The front of a survey boat's deck rests on a single ball joint, and this part houses the joint's outer race. Take the ball's centre as datum. The race is 35 mm across and 12 mm wide, centred there on a vertical axis; the ball stands on a stud from below. Above it, a 21 mm washer and an M8 screw head reach 22 mm up and must stay accessible. The joint tilts 6° in roll and in pitch. An aluminium box section, 50 × 50 mm with 3 mm walls, comes from aft and ends 27 mm from the axis, spanning 8 mm below to 42 mm above the centre. Deck weight and wave shock press down with 1.2 kN; when the boat is lifted by its deck, the load reverses but is smaller. Fifty a year, in salt spray.

Load direction settles which way the race goes in. The deck presses down, so the race bears up against a solid shoulder, and a circlip below takes only the smaller lifting load. The shoulder is the step from the 35.05 mm seat to a 31 mm bore: 1,200 N on about 207 mm² is 6 MPa.

The 31 mm bore runs on through the top. It clears the tilted washer and lets a key reach the screw. Left open, it would also be a cup, 38 mm deep from the shoulder to the top, and the lined joint below lets hardly any water out: salt water would stand on the steel race in its aluminium seat. So I close the top with a tapered EPDM rubber plug for a 31 mm hole, pushed in once the screw is tight; up to 15 mm deep, it stays clear of the screw head, and it pulls out for the key.

I mill it from 6061-T6, which welds to the aluminium section. The flat face is 60 × 54 mm, so a 50 mm square tube leaves 5 mm at each side and 2 mm above and below for the weld. The front is a half round of 30 mm radius, with 11.5 mm of wall outside the circlip groove.

Welding would distort a finished seat. Seat and groove are therefore cut afterwards, in the welded frame.

The part in CadQuery (millimetres):

```python
"""Centre socket, about the ball's centre, z up. Its flat weld face looks to -x here; in the boat the part is turned half round, so that this face looks aft."""

import cadquery as cq

RACE_D = 35
RACE_W = 12
RACE_SEAT = RACE_D + 0.05  # a slip fit, finished after welding
CLIP_GROOVE = 37
CLIP_SLOT = 1.6
SOCKET_W = 54
SOCKET_H = 54
SOCKET_DROP = 10
SOCKET_MOUTH = 31  # a rubber plug, at most 15 deep, closes its top and pulls out for the key
CENTRE_SOCKET_D = 60


def bore(z, d, length):
    return cq.Workplane("XY", origin=(0, 0, z)).circle(d / 2).extrude(length)


def with_race_seat(body):
    """The seat and its circlip groove are cut after welding."""
    return (
        body.cut(bore(-SOCKET_DROP, SOCKET_MOUTH, SOCKET_H))
        .cut(bore(RACE_W / 2, RACE_SEAT, -SOCKET_H))
        .faces("<Z")
        .edges("%CIRCLE")
        .edges(cq.selectors.RadiusNthSelector(0))
        .chamfer(0.5)
        .cut(bore(-RACE_W / 2, CLIP_GROOVE, -CLIP_SLOT))
    )


r = CENTRE_SOCKET_D / 2
body = (
    cq.Workplane("XY", origin=(0, 0, -SOCKET_DROP))
    .moveTo(0, -r)
    .threePointArc((r, 0), (0, r))
    .lineTo(-SOCKET_W / 2, r)
    .lineTo(-SOCKET_W / 2, -r)
    .close()
    .extrude(SOCKET_H)
)

result = with_race_seat(body)
```
